- Near side of a robot forearm at the elbow; holds the elbow servo. Datum: elbow axis and the plate's inner face, x towards the hand.
- Servo inside, shaft pointing out on the axis. Tabs, 2.5 thick, bear on the inner face, with 2.2 mm screws at x = −14 and 34, y = ±5. The rear two are 9.5 long and thread into a clamp, 5 thick, behind the tab. Case 40.5 × 20, centred at x = 10; rib on the tabs 53 × 1.5 × 1.8.
- Forearm brace tenons, 6 × 6, come through at x = 45.5, y = ±6.5; the brace shoulders against the inner face.
- The next plate, 24 high and 4 thick, starts at x = 55.6. A flat cover bridges both from x = 40 on.
- Upper arm: its side is 7.5 beyond the next plate's outer face; its cross-braces start 37.5 from the axis. The elbow folds 135° one way, 45° the other.
- Servo torque 1.08 N m peak. Low weight matters. 50 a year.

The plate takes the elbow servo's torque and passes it to the forearm. The flat cover fixes its thickness at 4 mm, level with the next plate. I print it flat in PETG with five 0.45 mm walls, which all but fill the narrow strips that the sums below take as solid, and light infill elsewhere, since it hangs on the shoulder.

A 40.9 × 20.4 mm window lets the gear cover through, and 2 mm notches clear the tab rib. Round the servo the plate is 30 mm high, which leaves 4.8 mm beside the window. The tab screws, 48 mm apart, put 1080 / 48 = 22.5 N across the plate at each end. The rear force comes forward through the two strips and bends them at the window's corners: 11.25 × 20.45 = 230 N mm on 15.4 mm³, or 15 MPa, with 1 MPa of push or pull on top. Past x = 32 it tapers to 24 mm to match its neighbour. At the two mortises 1080 / 196 mm³ gives 5.5 MPa. The strips' ends are thus the weakest place, and their 16 MPa is about a third of PETG's yield strength.

The plate ends 18.5 mm behind the axis, just past the tab, so its rear corners swing well inside the upper arm's braces. The two rear screw heads are sunk 2 mm, so that the screws reach right through the clamp: 2 + 2.5 + 5 = 9.5 mm. The mortises have crush ribs that grip the tenons along the forearm.

The part in FreeCAD (millimetres):

```python
"""Elbow servo plate. Drawn about the elbow axis; the servo's gear cover stands through its window."""

import FreeCAD as App
import Part
from FreeCAD import Vector

EDGE = 0.4
LEAD_IN = 0.5
FIT = 0.2
SMALL_CLEAR = 2.4
SMALL_SINK = 4.8
TENON_W, CRUSH_W, CRUSH_PRESS = 6, 2, 0.08  # the braces' tenons, and the ribs that grip them in their mortises
STD_L = 40.5
STD_W = 20
STD_SHAFT = 10
STD_HOLES = [(-STD_SHAFT + x, y) for x in (24, -24) for y in (5, -5)]  # standard servo pattern, 48 x 10
RIB_L, RIB_W, RIB_H = 53, 1.5, 1.8  # the rib along the servo's tabs
SEAM = 0.2
BRACE_T = 6
BRACE_Z = 6.5
FORE_T, FORE_W, ELBOW_W = 4, 24, 30
FORE_BACK = -18.5
FORE_STEP = 32
FORE_TAPER = 6
FORE_SEAM = 55.5
FORE_PITCH = 20
HEAD_SINK = 2
CLAMP_X, MOUNT_X = sorted({-x for x, _ in STD_HOLES})
Z = Vector(0, 0, 1)
SIDES = (-1, 1)


def rectangle(x, y, length, width, z=0):
    """A level rectangular wire, centred on x, y."""
    dx, dy = length / 2, width / 2
    corners = [(x - dx, y - dy), (x + dx, y - dy), (x + dx, y + dy), (x - dx, y + dy), (x - dx, y - dy)]
    return Part.makePolygon([Vector(cx, cy, z) for cx, cy in corners])


def block(x, y, length, width, height):
    """A box that stands on z = 0, centred on x, y."""
    return Part.makeBox(length, width, height, Vector(x - length / 2, y - width / 2, 0))


def cut_holes(part, holes):
    """Bores each (mouth, direction, diameter, depth) into the piece."""
    return part.cut([Part.makeCylinder(d / 2, depth, mouth, way) for mouth, way, d, depth in holes])


def through(points, d, thickness, z=0):
    """Holes down through a plate that lies on z."""
    return [(Vector(x, y, z + thickness), Vector(0, 0, -1), d, thickness) for x, y in points]


def break_edges(part, thickness):
    """Chamfers the outlines of a plate's two faces."""
    edges = [e for e in part.Edges if abs(e.CenterOfMass.z - thickness / 2) > thickness / 4]
    return part.makeChamfer(EDGE, edges)


def cut_pocket(part, x, y, length, width, depth, lead_in=LEAD_IN):
    """Sinks a rectangle into the plate's underside, with a lead-in round its mouth."""
    part = part.cut(block(x, y, length, width, depth))
    mouth = rectangle(x, y, length + 2 * lead_in, width + 2 * lead_in)
    return part.cut(Part.makeLoft([mouth, rectangle(x, y, length, width, lead_in)], True, True))


def cut_mortises(part, points, thickness):
    """Through the plate, under the flat cover; a rib at each end is crushed by the tenon, and leaves it no play along the link."""
    for x, y in points:
        mortise = block(x, y, TENON_W + 2 * FIT, BRACE_T + FIT, thickness)
        pitch = TENON_W - CRUSH_PRESS + CRUSH_W
        ribs = [block(x + side * pitch / 2, y, CRUSH_W, CRUSH_W, thickness) for side in SIDES]
        part = part.cut(mortise.cut(ribs))
    return part


def cut_standard_seat(part, depth):
    """A window for a standard servo, with a notch at each end for the rib on its tabs."""
    part = cut_pocket(part, STD_SHAFT, 0, STD_L + 2 * FIT, STD_W + 2 * FIT, depth)
    return part.cut(block(STD_SHAFT, 0, RIB_L + 2 * FIT, RIB_W + 2 * FIT, RIB_H + FIT))


ELBOW_TENONS = [(FORE_SEAM - FORE_PITCH / 2, side * BRACE_Z) for side in SIDES]
REAR_TAB_SCREWS, FRONT_TAB_SCREWS = ([(x, y) for _, y in STD_HOLES[:2]] for x in (CLAMP_X, MOUNT_X))

half = [(FORE_BACK, ELBOW_W / 2), (FORE_STEP, ELBOW_W / 2), (FORE_STEP + FORE_TAPER, FORE_W / 2), (FORE_SEAM - SEAM / 2, FORE_W / 2)]
points = [Vector(x, -y, 0) for x, y in half] + [Vector(x, y, 0) for x, y in half[::-1]]
outline = Part.Face(Part.makePolygon(points + points[:1]))
plate = outline.extrude(Z * FORE_T)
corners = [
    e for e in plate.Edges
    if e.BoundBox.ZLength > FORE_T / 2 and e.CenterOfMass.x < FORE_STEP + FORE_TAPER + 1
]
plate = plate.makeFillet(4, corners)
plate = break_edges(plate, FORE_T)
plate = cut_standard_seat(plate, FORE_T)
plate = cut_holes(plate, through(REAR_TAB_SCREWS, SMALL_CLEAR, FORE_T))
plate = cut_holes(plate, through(REAR_TAB_SCREWS, SMALL_SINK, HEAD_SINK, FORE_T - HEAD_SINK))
plate = cut_holes(plate, through(FRONT_TAB_SCREWS, SMALL_CLEAR, FORE_T))
plate = cut_mortises(plate, ELBOW_TENONS, FORE_T)

result = plate
Part.show(result)
```
